This plate closes a welded stand, 800 x 610 mm outside, and carries a robot post and a swing table. Datum: the table's axis, in the plate's middle.

- On top: a slewing ring, inner race 268 outside and 200 bore, with eight M10 through bolts on 236, the first at 22.5°. Cables rise through its middle.
- Below, at x 193.5: a gearbox with an 80 pilot and four M6 on 100, at 45°. Its pinion meshes with the ring, so this distance must hold within 0.1.
- On top at (-45, -268): a switch with M5 screws at (-12, -12) and (12, 12) from its middle; its 5 mm lead passes at (-93, -234).
- Below: an earth screw M6 at (-205, -60), and a plug block with two M4 at (-190, 60) and (-210, 60).
- Table stops at (87, ±191), pushed with 16 kN.

Rails 60 wide support the edges and run along x at y ±160. Tipping moment 1.9 kN m. 150 a year.

The hard demand is the 0.1 mm between ring and gearbox on a frame that will move when it is welded. So the outline, with its openings, is laser-cut from 12 mm S235. The ring's seat, 268.05 across and 2 deep, and the 80 pilot are then cut in one set-up after the stand is welded. The laser leaves the pilot at 76, with stock to bore. The seat is this close because play counts against the 0.1 too: the ring can sit 0.025 off in its seat and the gearbox 0.02 in its pilot, which leaves 0.055 for the boring. In a seat of 268.15 the ring could sit 0.075 off, which would leave only 0.005.

The 2 mm recess centres the ring and leaves 10 mm under it. The middle opening is 160, which passes the cables and leaves the race supported over its full width. The moment pulls 4 x 1,900 / (8 x 0.236) = 4 kN on the worst bolt, and the cross rails begin 12 mm outside the bolt circle, where they stiffen the plate.

The M10 holes are plain, for nuts below. The M4 to M6 threads go straight through the 12 mm, which saves nuts. Mild steel lets the table stops be welded on.

CAD program (build123d, mm):

```python
"""Top plate. Heights count from the floor: the plate lies from z 513 to 525."""

import math
from typing import NamedTuple
from build123d import *

O, X, Y, Z = Vector(), Vector(1, 0, 0), Vector(0, 1, 0), Vector(0, 0, 1)
ADD, CUT = Mode.ADD, Mode.SUBTRACT
PITCH = {3: 0.5, 4: 0.7, 5: 0.8, 6: 1, 8: 1.25, 10: 1.5, 12: 1.75, 16: 2, 20: 1.5, 25: 1.5}
CLEARANCE = {3: 3.4, 4: 4.5, 5: 5.5, 6: 6.6, 8: 9, 10: 11, 12: 13.5, 16: 18}
HEAD = {3: 5.5, 4: 7, 5: 8.5, 6: 10, 8: 13, 10: 16, 12: 18, 16: 24}  # ISO 4762
LEAD = 0.5  # lead-in of bores and spigots
PLAY, RING_PLAY = 0.04, 0.05  # on the diameter: the gearbox in its pilot, and the slewing ring in its seat


class Holes(NamedTuple):
    """Like holes whose mouths lie at spots, on a face that looks along out."""

    spots: list
    out: Vector
    d: float
    depth: float
    kind: str = "through"  # through, blind, tapped (blind), threaded (through), reamed (through), dowel (blind)
    well: tuple = None  # counterbore: diameter, and how far it reaches above the mouth
    sink: float = 0  # countersink diameter
    point: float = 140  # the drill's


def square_to(at, axis):
    """The plane through a point, square to an axis."""
    return Plane(at, x_dir=Y if abs(axis.X) > 0.5 else X, z_dir=axis)


def circle_of(count, pcd, at=O, axis=Z, start=0):
    turns = [math.radians(start + 360 * k / count) for k in range(count)]
    return [square_to(at, axis).from_local_coords((pcd / 2 * math.cos(t), pcd / 2 * math.sin(t))) for t in turns]


def both(size, about=0):
    return about - size, about + size


def threaded(spots, out, d, depth):
    return Holes(spots, out, d, depth, "threaded")


def clearance(spots, out, d, depth, well=0):
    return Holes(spots, out, CLEARANCE[d], depth, well=(HEAD[d] + 1.5, well) if well else None)


def over(threads, grip, well=0):
    """The clearance holes of the piece that screws draw onto these threads."""
    return clearance([p + threads.out * grip for p in threads.spots], threads.out, threads.d, grip, well)


PEDESTAL_X, PEDESTAL_Y, PEDESTAL_H, TOP_T = 800, 610, 525, 12
TOP_Z = PEDESTAL_H - TOP_T
TOP_HOLE = 160
TABLE_BLOCK_AT = Vector(-200, 60, TOP_Z)  # the table's plug block
SLEW_MODULE = 3
SLEW_TEETH = 112
SLEW_PINION = 17
SLEW_RACE = 268
SLEW_INNER_PCD = 236
SLEW_PILOT = 2
SLEW_Z = PEDESTAL_H - SLEW_PILOT
BEAM_MOTOR = Vector(SLEW_MODULE * (SLEW_TEETH + SLEW_PINION) / 2, 0, TOP_Z)
PLANETARY_PILOT = 80
PLANETARY_PCD = 100
SENSOR_AT = Vector(-45, -268, PEDESTAL_H)
GROMMET_D, GROMMET_AT = 14, SENSOR_AT + Vector(-48, 34, 0)  # for the sensor's lead
JUNCTION_HOLES = 20
POST_NUTS = threaded(circle_of(8, SLEW_INNER_PCD, Z * TOP_Z, Z, 22.5), Z, 10, 8.4)
POST_HOLES = over(POST_NUTS, SLEW_Z - TOP_Z)
PLANETARY_THREADS = threaded(circle_of(4, PLANETARY_PCD, BEAM_MOTOR, Z, 45), -Z, 6, TOP_T)
SENSOR_THREADS = threaded([SENSOR_AT + Vector(d, d, 0) for d in both(12)], Z, 5, TOP_T)
FRAME_EARTH_THREAD = threaded([Vector(-205, -60, TOP_Z)], -Z, 6, TOP_T)
TABLE_JUNCTION_THREADS = threaded([TABLE_BLOCK_AT + X * x for x in both(JUNCTION_HOLES / 2)], -Z, 4, TOP_T)


def revolved(profile, at=O, axis=Z, mode=ADD):
    """Revolves (radius, height) points about an axis through a point."""
    plane = Plane(at, x_dir=square_to(at, axis).x_dir, z_dir=square_to(at, axis).x_dir.cross(axis))
    with BuildSketch(plane) as section:
        with BuildLine():
            Polyline(*profile, close=True)
        make_face()
    revolve(section.sketch, Axis(at, axis), mode=mode)


def seat(d, depth, at, out, lead=LEAD):
    """A bore with a lead-in, sunk into the face at a point."""
    revolved([(0, -depth), (d / 2, -depth), (d / 2, -lead), (d / 2 + lead, 0), (0, 0)] if lead else [(0, -depth), (d / 2, -depth), (d / 2, 0), (0, 0)], at, out, CUT)


def hole_profile(h):
    r, point = h.d / 2, math.tan(math.radians(90 - h.point / 2))
    mouth = [(h.sink / 2, 0), (r, r - h.sink / 2)] if h.sink else [(r, 0)]
    if h.well:
        mouth = [(h.well[0] / 2, h.well[1]), (h.well[0] / 2, 0), (r, 0)]
    if h.kind == "tapped":
        core, deep = (h.d - PITCH[h.d]) / 2, h.depth + 2 * PITCH[h.d]
        floor = [(r, -h.depth), (core, -h.depth), (core, -deep), (0, -deep - core * point)]
    elif h.kind in ("blind", "dowel"):
        floor = [(r, -h.depth), (0, -h.depth - r * point)]
    else:
        floor = [(r, -h.depth), (0, -h.depth)]
    return [(0, mouth[0][1]), *mouth, *floor]


def drill(*patterns):
    for h in patterns:
        with BuildPart(mode=Mode.PRIVATE) as cutter:
            revolved(hole_profile(h))
        with Locations(*[square_to(p, h.out) for p in h.spots]):
            add(cutter.part, mode=CUT)


def plate(blank, t, *holes, z=0):
    with BuildPart() as piece:
        extrude(Plane.XY.offset(z) * blank, amount=t, dir=Z)
        drill(*holes)
    return piece.part


def top_plate_blank():
    with BuildSketch() as blank:
        RectangleRounded(PEDESTAL_X, PEDESTAL_Y, 8)
        Circle(TOP_HOLE / 2, mode=CUT)
        with Locations((BEAM_MOTOR.X, 0)):
            Circle(PLANETARY_PILOT / 2 - 2, mode=CUT)
        with Locations((GROMMET_AT.X, GROMMET_AT.Y)):
            Circle(GROMMET_D / 2, mode=CUT)
    return blank.sketch


with BuildPart() as top:
    add(plate(top_plate_blank(), TOP_T, z=TOP_Z))
    seat(SLEW_RACE + RING_PLAY, SLEW_PILOT, Z * PEDESTAL_H, Z)
    seat(PLANETARY_PILOT + PLAY, TOP_T, BEAM_MOTOR + Z * TOP_T, Z, 0)
    drill(POST_HOLES, PLANETARY_THREADS, SENSOR_THREADS, FRAME_EARTH_THREAD, TABLE_JUNCTION_THREADS)

result = top.part
```
